This is the large wheel of the first gear stage in a tow tractor's axle. It runs in oil and turns the layshaft.

The motor's pinion has 24 teeth, module 1.5, 20° pressure angle, and is 26 wide. The shafts are 99 mm apart. The motor peaks at 36 N m and runs at 2,600 rpm.

Measure along the layshaft from the shoulder that its own pinion forms. The motor's pinion covers -2 to 24. The case wall and the inner ring of a 6205 bearing both face you at 26; that ring is about 33.6 across. The seat between is 28.04 in diameter, with a key 8 wide and 20 long that stands 3 proud. The wheel must not move along the shaft. 300 a year.

A centre distance of 99 mm at module 1.5 needs 132 teeth in all, so the wheel has 108 and the ratio is 4.5. Peak torque is 36 × 4.5 = 162 N m, which puts 2,000 N on the teeth.

I make it from 16MnCr5: turned, broached, hobbed, case hardened, and ground in the bore. The teeth are 24 wide, so the pinion covers them fully, flush at one end and 2 mm over at the other.

A boss of 33 mm diameter and 2 mm height fills the rest of the 26 mm. It bears on the bearing's inner ring only and keeps the teeth 2 mm off the case wall. Wheel, shoulder and ring then lock each other endwise.

The bore is 28.00 on a 28.04 seat. That press fit holds roughly 500 N m at a friction of 0.12, so the key is a safeguard and doesn't work at every start.

CAD program (CadQuery, mm):

```python
"""Lay wheel. z runs from the bearing towards the layshaft's shoulder: the bearing's ring is at z = -2, the shoulder at z = 24."""

import math
import cadquery as cq

FIRST_M = 1.5
FIRST_Z = (24, 108)
FIRST_W = 24
BACKLASH = 0.06
LAY_SEAT = 28
LAY_KEY = (8, 7, 20, 4)
KEY_IN_HUB = {4: 1.8, 6: 2.8, 8: 3.3, 10: 3.3}


def teeth(module, count, backlash=BACKLASH):
    """The outline of a 20 degree involute gear, with a tooth on +x."""
    pitch = module * count / 2
    base, tip, root = pitch * math.cos(math.radians(20)), pitch + module, pitch - 1.275 * module

    def involute(r):
        a = math.acos(min(base / r, 1))
        return math.tan(a) - a

    def half(r):
        return (math.pi * module / 2 - backlash) / (2 * pitch) + involute(pitch) - involute(r)

    def point(r, angle):
        return (r * math.cos(angle), r * math.sin(angle))

    foot, step = max(base, pitch - 0.85 * module), 2 * math.pi / count
    middle = (foot + tip) / 2
    profile = cq.Workplane("XY").moveTo(*point(foot, -half(foot)))
    for at in (k * step for k in range(count)):
        profile = (
            profile
            .threePointArc(point(middle, at - half(middle)), point(tip, at - half(tip)))
            .threePointArc(point(tip, at), point(tip, at + half(tip)))
            .threePointArc(point(middle, at + half(middle)), point(foot, at + half(foot)))
            .threePointArc(point(root, at + step / 2), point(foot, at + step - half(foot)))
        )
    return profile.close()


key_depth = LAY_SEAT / 2 + KEY_IN_HUB[LAY_KEY[0]]
keyway = (
    cq.Workplane("XY", origin=(0, 0, -2))
    .center(key_depth / 2, 0)
    .rect(key_depth, LAY_KEY[0])
    .extrude(FIRST_W + 2)
)

wheel = (
    teeth(FIRST_M, FIRST_Z[1])
    .extrude(FIRST_W)
    .union(cq.Workplane("XY").circle(33 / 2).extrude(-2))
    .faces(">Z")
    .workplane(origin=(0, 0, FIRST_W))
    .cskHole(LAY_SEAT, LAY_SEAT + 1, 90)
    .cut(keyway)
)

result = wheel
```
